A pallet robot's front caster hangs on a sprung arm that swings a few degrees about a cross pin; design that arm's main plate. From the pin's axis: a hub tube of 45 mm outside diameter passes through the plate at zero. The caster's pad, 110 mm long and 10 mm thick, has its middle 320 mm ahead and its top face 40 mm above. A spring seat, 12 mm thick, joins the plate's side from 90 to 240 mm ahead, between 10 and 22 mm below the axis. The caster's swivel axis lies 30.5 mm to the side of the plate's middle. Its wheel touches the floor 295 mm ahead, or 345 mm when it has swung round, and brings up to 3.5 kN. Keep between 45 mm below and 75 mm above the axis. The hall is dry; 400 plates go into a year's robots.

The load comes up through the pad at the front and goes out through the spring seat and the hub, so the plate is a lever on edge. I cut it from 15 mm S355; everything joins it by welding, and a flat profile needs no other forming.

Round the hub it has a radius of 35 mm, with a hole of 45.4 mm for the tube. The lower edge runs straight at 35 mm below the axis and turns up at a rounded corner 244 mm ahead, just past the spring seat, so the seat is welded along its whole length. There the plate is nearly 100 mm deep and hardly stressed.

Then it steps up to a nose that lies on the pad, 27 mm deep at the root and 16 at the end. With the wheel swung round, 3.5 kN acts 80 mm from the root: 280 N m on 15 x 27 mm is 154 MPa, without counting the pad. The sideways offset adds 107 N m of twist, or about 75 MPa of shear; together that is about 200 MPa. It is worst with the wheel swung out sideways, away from the plate, where its 25 mm of trail puts the load 55.5 mm from the plate's middle and 55 mm from the root: 194 N m of twist is about 135 MPa of shear, the bending is 106 MPa, and together that is about 255 MPa, against a yield of 355. The step's corners have 10 mm radii.

The part in build123d (millimetres):

```python
"""Caster arm. About the cross pin's axis; its nose lies on the front caster's pad."""

from build123d import *

WHEEL_D = 150
AXLE_Z = WHEEL_D / 2
ROCKER_T = 15
ROCKER_END = 504
CASTER_ARM_R = 35
CASTER_NOSE = 142
PIVOT_X = 260
HUB_D = 45
CASTER_X = 580
PAD_T = 10
PAD_L = 110
CASTER_H = 105


def circles(spots, d, mode=Mode.SUBTRACT):
    """Round holes in the open sketch."""
    with Locations(*spots):
        Circle(d / 2, mode=mode)


def nearest(sketch, *spots):
    """The sketch's corners that lie at these spots."""
    return [sketch.vertices().sort_by_distance((*spot, 0))[0] for spot in spots]


nose, pad, chin = CASTER_NOSE - AXLE_Z, CASTER_H + PAD_T - AXLE_Z, ROCKER_END - PIVOT_X
root, end = CASTER_X - PAD_L / 2 - PIVOT_X, CASTER_X + PAD_L / 2 - PIVOT_X
corners = [(0, -CASTER_ARM_R), (chin, -CASTER_ARM_R), (root - 10, pad), (end, pad), (end, pad + 16), (root, nose), (0, CASTER_ARM_R)]
with BuildPart() as arm:
    with BuildSketch(Plane.XZ) as outline:
        Polygon(*corners, align=None)
        fillet(nearest(outline, *corners[1:3]), 10)
        fillet(nearest(outline, corners[5]), 40)
        Circle(CASTER_ARM_R)
        circles([(0, 0)], HUB_D + 0.4)
    extrude(amount=ROCKER_T / 2, both=True)

result = arm.part
```
